A toy robot's head needs a cover that also gives it the look of a radio set with two aerials. Measured from the middle of the seam, it sits on a 66 mm square box with R6 corners, whose rim, 1.2 mm thick and open over the middle 35 mm in front and behind, rises 3 mm inside it with outer faces at ±31 and, on the two x sides, catches 10 mm long and 0.7 proud at 1.4 high; screws come up at (27, 27) and (-27, -27) and reach 3.8 above the seam, and a cable bend rises to 3.6 over x 3 to 10, y 5 to 15. A headband arches over it, 24 above the seam in the middle and 18 at x ±24, fingers may press 50 N on its centre, and 300 are needed a year for indoor use.

The press on the centre and the aerials' roots settle this lid. It is PLA, printed solid with the skirt on the bed, which keeps the seam flat and lets the aerials grow from the top. The roof and its ribs start clear of the bed, and the aerials lie flatter than 45°, so all of them are printed on support that is broken away afterwards.

The roof is 1.6 mm thick, with crossed ribs 2 mm deep below it, 8 and 3.6 mm wide. If the ribs and the strips of roof over them, 3.6 mm deep together, carried everything over the 62.4 mm span, 50 N would give 780 N mm on 25 mm³, or 31 MPa. The roof shares that load.

The aerials are 4.4 mm thick, rise at 34° and end about 11 mm above the roof, inside the headband's arch. Their roots are blended at 0.8 mm because bending there pulls across the layers. Each bears about 13 N sideways at its tip.

Grooves in the skirt take the catches, and two 5 mm bosses take the screws. The roof is relieved by 0.4 mm over the cable bend, and again diagonally opposite, so the lid fits either way round.

The part in CadQuery (millimetres):

```python
"""Lid."""

import cadquery as cq
from math import cos, radians, sin

WALL = 1.8                      # three beads
THIN = 1.2                      # two beads
PLAY = 0.2                      # a side, round what is pushed in
PILOT = 1.6
BODY_W = 66.0
BODY_R = 6.0
HALF = BODY_W / 2
INNER = HALF - WALL
BEAD_L, BEAD_H, BEAD_Z, BEAD_RAMP = 10.0, 0.7, 1.4, 1.3     # the box rim's two catches, which keep the seam shut between the lid's screws
LID_SCREWS = [(side * (HALF - BODY_R),) * 2 for side in (1, -1)]       # from below, in two opposite corners
LID_H, LID_T, LID_EDGE = 5.2, 1.6, 1.6
AERIAL_X, AERIAL_ANGLE, AERIAL_L, AERIAL_D = 9.4, 34.0, 17.5, 4.4
AERIAL_TIP_D, AERIAL_TIP_R, AERIAL_TAPER, AERIAL_ROOT, AERIAL_BLEND = 3.0, 0.9, 5.0, 4.0, 0.8
SPINE_L, SPINE_W, SPINE_T, BRACE_W = 56.0, 8.0, 2.0, 3.6        # rib under the aerials, and its brace from front to rear
RELIEF_L, RELIEF_W, RELIEF_DEPTH = 9.0, 12.0, 0.4   # over the cell's lead
LID_PILOT = 4.4
POST_D = 5.0
CELL_SOCKET = (3.1, 10.2)
CELL_RISE_X = 10.1

lid = (
    cq.Workplane("XY")
    .box(BODY_W, BODY_W, LID_H, centered=(True, True, False))
    .edges("|Z").fillet(BODY_R)
    .faces(">Z").edges().fillet(LID_EDGE)
)

# Two aerials, blended into the top; each bears about 13 N sideways at its tip, and the band shields them from above
profile = (
    cq.Sketch()
    .polygon([(-AERIAL_ROOT, 0), (AERIAL_L, 0), (AERIAL_L, AERIAL_TIP_D / 2), (AERIAL_L - AERIAL_TAPER, AERIAL_D / 2),
              (-AERIAL_ROOT, AERIAL_D / 2), (-AERIAL_ROOT, 0)])
    .vertices(cq.selectors.NearestToPointSelector((AERIAL_L, AERIAL_TIP_D / 2, 0)))
    .fillet(AERIAL_TIP_R)
    .reset()
)
for side in (1, -1):
    way = (side * cos(radians(AERIAL_ANGLE)), 0, sin(radians(AERIAL_ANGLE)))
    plane = cq.Plane(origin=(side * AERIAL_X, 0, LID_H), xDir=way, normal=(0, -side, 0))
    lid = lid.union(cq.Workplane(plane).placeSketch(profile).revolve(360, (0, 0, 0), (1, 0, 0)))
top = lid.faces("|Z").faces(">Z").val()
lid = lid.newObject([edge for root in top.innerWires() for edge in root.Edges()]).fillet(AERIAL_BLEND)

# Hollow underside with a groove for each catch
lid = lid.cut(
    cq.Workplane("XY")
    .box(2 * INNER, 2 * INNER, LID_H - LID_T, centered=(True, True, False))
    .edges("|Z").fillet(BODY_R - WALL)
)
out, low, top = INNER - PLAY, BEAD_Z - PLAY, BEAD_Z + BEAD_RAMP + PLAY
groove = [(out, low), (HALF - THIN, low), (HALF - THIN, top - BEAD_H - PLAY), (out, top)]
for side in (1, -1):
    lid = lid.cut(
        cq.Workplane("XZ")
        .polyline([(side * x, height) for x, height in groove]).close()
        .extrude(BEAD_L / 2 + 2 * PLAY, both=True)
    )

# Screw bosses
lid = lid.union(cq.Workplane("XY").pushPoints(LID_SCREWS).circle(POST_D / 2).extrude(LID_H - LID_T))
lid = lid.cut(cq.Workplane("XY").pushPoints(LID_SCREWS).circle(PILOT / 2).extrude(LID_PILOT))

# Ribs, and room for the cell's lead with the lid on either way round
ribs = cq.Workplane("XY", origin=(0, 0, LID_H - LID_T - SPINE_T))
lid = lid.union(ribs.rect(SPINE_L, SPINE_W).extrude(SPINE_T))
lid = lid.union(ribs.rect(BRACE_W, 2 * INNER).extrude(SPINE_T))
lid = lid.cut(
    cq.Workplane("XY", origin=(0, 0, LID_H - LID_T))
    .pushPoints([(side * (CELL_SOCKET[0] + CELL_RISE_X) / 2, side * CELL_SOCKET[1]) for side in (1, -1)])
    .rect(RELIEF_L, RELIEF_W)
    .extrude(RELIEF_DEPTH)
)

result = lid
```
